Please design the lower half of the tail skin for a deep-diving glider; the sea floods it freely. x runs aft from mid-hull, z up from the axis, and the seam is at z = 0.

- Ahead: a 390 mm shell ending at x = 877. Behind: a flange at x = 1410.
- Front ring, 381.8 mm across: M5 screws at x = 892, 12° and 64° below the seam on each side.
- Rear collar, which can slide along with the skin: a cone from 112 mm at x = 1374 to 85 at 1408, with M5 screws at x = 1390, 45° down.
- Strips behind the seam: M5 at x = 1085 and 1240, 11 mm below it.
- A 102 mm weight drops straight out at x = 1080.
- A safety pin with a 12 mm shank comes out level to starboard at x = 1129, z = −130.
- Two upright 14 mm fin spars at x = 1215 and 1262.

Plastics shrink 1.25% at full depth. Foam inside will follow your shape. We need four a year.

The skin carries no pressure, only flow and handling, so a 4 mm wall of ASA is enough here; the real glider has glass laminate. At four a year one plug for vacuum forming is cheap tooling, and a half shell that only narrows aft lifts off it. The sheet thins as it stretches: some 0.20 m² of it becomes 0.36 m² over the plug, its ends and the flat table beside it, so 4 mm sheet would leave only about 2.2 mm. Start with 8 mm sheet, which leaves about 4.4 mm on average, less toward the seam.

It starts flush with the shell at 390 mm, runs through a 700 mm arc into a 22° cone that matches the collar, and ends at x = 1408, 2 mm ahead of the flange.

The skin is fast at x = 892, so at depth everything behind moves forward, by 4.6 mm at the rear spar. The spar holes are therefore 20 mm wide and sit 2 mm aft of the spars, which gives 5 mm of room on that side. The M5 screws get 6.6 mm holes.

The weight's opening is 116 mm, 7 mm clear all round at the surface; at full depth its aft edge lies 3.1 mm further forward, which leaves 3.9 mm there. The safety pin crosses the skin about 58° off square, so its 40 mm hole leaves only some 17 mm clear along the pin. A 24 mm hole in the keel at x = 935 drains the front.

CAD program (CadQuery, mm):

```python
"""Lower tail fairing."""

from math import asin, atan, cos, degrees, radians, sin, sqrt, tan
import cadquery as cq

CLEAR = {3: 3.4, 4: 4.5, 5: 5.5, 6: 6.6, 8: 9, 10: 10.5}
DIAGONALS = (45, 135, 225, 315)
HULL_D = 390
SKIN = 4
HULL_R = HULL_D / 2
SHELL_END = 880
TAIL_PLAY = 2
SEAM = 0.5
TAIL_FULL, TAIL_ARC, TAIL_CONE, TAIL_TIP = 905, 700, 22, 1410
FAIRING_SCREW_X, FAIRING_SCREW_ANGLES = 892, (12, 64, 116, 168, 192, 244, 296, 348)
TAIL_SCREW_X = 1390
STRIP_SCREW_Z = 11
STRIP_SCREW_X = (1085, 1240)
VENT_D, TAIL_VENT_X = 12, 935
SPAR_D = 14
SPAR_X = (1215, 1262)
WEIGHT_X = 1080
WEIGHT_D = 102
CHUTE_D = WEIGHT_D + 12
SAFETY_X = WEIGHT_X + 49
SAFETY_Z = -130
SAFETY_HOLE = 40


def tail_arc(angle, inset=0):
    """A point on the tail's arc, as x and radius; the angle runs from the full diameter."""
    arc, a = TAIL_ARC - inset, radians(angle)
    return TAIL_FULL + arc * sin(a), HULL_R - TAIL_ARC + arc * cos(a)


def tail_r(x, inset=0):
    knee, r = tail_arc(TAIL_CONE, inset)  # where the tail's arc runs into its cone
    if x > knee:
        return r - (x - knee) * tan(radians(TAIL_CONE))
    return HULL_R - TAIL_ARC + sqrt((TAIL_ARC - inset) ** 2 - max(x - TAIL_FULL, 0) ** 2)


def on_skin(x, angle):
    """A frame on the outside of a fairing, z along its normal; the angle runs from starboard over the top."""
    lean = degrees(atan((tail_r(x - 0.1) - tail_r(x + 0.1)) / 0.2))
    return (
        cq.Location((0, 0, 0), (1, 0, 0), angle - 90)
        * cq.Location((x, 0, tail_r(x)))
        * cq.Location((0, 0, 0), (0, 1, 0), lean)
    )


def beside_seam(x, side):
    """A frame on the skin over a seam strip, to starboard or port."""
    angle = -degrees(asin(STRIP_SCREW_Z / tail_r(x)))
    return on_skin(x, angle if side > 0 else 180 - angle)


def upright(x):
    """A frame on the keel of a fairing for a hole that goes straight up or down."""
    return cq.Location((0, 0, 0), (1, 0, 0), 180) * cq.Location((x, 0, tail_r(x)))


RING_SCREWS = [on_skin(FAIRING_SCREW_X, a) for a in FAIRING_SCREW_ANGLES]
COLLAR_SCREWS = [on_skin(TAIL_SCREW_X, a) for a in DIAGONALS]
SEAM_SCREWS = [beside_seam(x, side) for side in (1, -1) for x in STRIP_SCREW_X]

OPENINGS = [
    (upright(TAIL_VENT_X), 2 * VENT_D),
    (upright(WEIGHT_X), CHUTE_D + 2),
    (on_skin(SAFETY_X, degrees(asin(SAFETY_Z / tail_r(SAFETY_X, SKIN / 2)))), SAFETY_HOLE),
    *[(upright(x + 2), SPAR_D + 6) for x in SPAR_X],
]


def fairing_holes():
    screws = RING_SCREWS + COLLAR_SCREWS + SEAM_SCREWS
    return OPENINGS + [(at, CLEAR[6]) for at in screws if at.toTuple()[0][2] < 0]


def make_lower_tail_fairing():
    """A free-flooding half shell, fast at the ring next to the mid-hull shell; its far end is on a sliding collar."""
    front, back = SHELL_END + SEAM, TAIL_TIP - TAIL_PLAY
    half = (
        cq.Workplane("XY")
        .moveTo(front, HULL_R)
        .lineTo(TAIL_FULL, HULL_R)
        .threePointArc(tail_arc(TAIL_CONE / 2), tail_arc(TAIL_CONE))
        .lineTo(back, tail_r(back))
        .lineTo(back, tail_r(back, SKIN))
        .lineTo(*tail_arc(TAIL_CONE, SKIN))
        .threePointArc(tail_arc(TAIL_CONE / 2, SKIN), (TAIL_FULL, HULL_R - SKIN))
        .lineTo(front, HULL_R - SKIN)
        .close()
        .revolve(360, (0, 0, 0), (1, 0, 0))
    )
    upper = (
        cq.Workplane("XY")
        .box(2 * TAIL_TIP, 2 * HULL_D, HULL_D, centered=(True, True, False))
        .translate((0, 0, -SEAM / 2))
    )
    half = half.cut(upper)

    # each hole starts its own diameter above the curved skin
    for at, d in fairing_holes():
        hole = (
            cq.Workplane(cq.Plane(at))
            .workplane(offset=d)
            .circle(d / 2)
            .extrude(-(d + 1.2 * d + 2 * SKIN))
        )
        half = half.cut(hole)
    return half


result = make_lower_tail_fairing()
```
